A tile saw's motor hangs on a wall of 1.2 mm steel sheet, which is too limp to keep its seal tight. Design the part that backs this wall on the other, wet side.

Take the shaft's axis as datum. The shaft is 17 mm thick here and turns at 2,950 rpm. Four M6 bolts with 12 mm washers sit on an 80 mm circle, at 45 degrees to the vertical. In the motor's face, across the wall, lies an O-ring of 2 mm cord, 94 mm over its outside, which must stay squeezed to 1.5 mm all round. The motor weighs 5.8 kg, with its centre of mass about 90 mm behind the wall. Other fittings begin 61 mm to either side of the axis. Splashed water is constant. The yearly need is 20,000.

The O-ring runs outside the bolts, so between them the thin wall would bow away from it. A flat plate under the bolt heads stops that. In 2 mm DC01, plate and wall together are (2³ + 1.2³) / 1.2³ = 5.6 times as stiff as the wall alone, even with no bond between them.

It is 100 mm square, which covers the 94 mm ring with 3 mm to spare and stays 11 mm clear of the fittings at each side. The motor's weight pulls on the two upper bolts with only 57 N × 90 / (2 × 56.6) = 45 N each, so stiffness sets the thickness, not strength.

The 20 mm centre hole leaves 1.5 mm round the shaft, and the bolts have 6.6 mm clearance holes. A compound die cuts outline and holes in one stroke and keeps the plate flat. Tumbling takes off the burrs and zinc plating resists the water.

CAD program (OpenSCAD, mm):

```openscad
// Motor plate. Backs the wall under the motor's bolts and seal

$fn = 96;

CLEAR_6 = 6.6;  // ISO 273 clearance hole
MOTOR_D = 100;
MOTOR_PCD = 80;
MOTOR_PLATE_T = 2;
SHAFT_HOLE = 20;
CORNER_R = 5;

module plate() {
    linear_extrude(MOTOR_PLATE_T)
        difference() {
            offset(r = CORNER_R)
                square(MOTOR_D - 2 * CORNER_R, center = true);
            circle(d = SHAFT_HOLE);
            for (a = [45 : 90 : 315])
                rotate(a)
                    translate([MOTOR_PCD / 2, 0])
                        circle(d = CLEAR_6);
        }
}

plate();
```
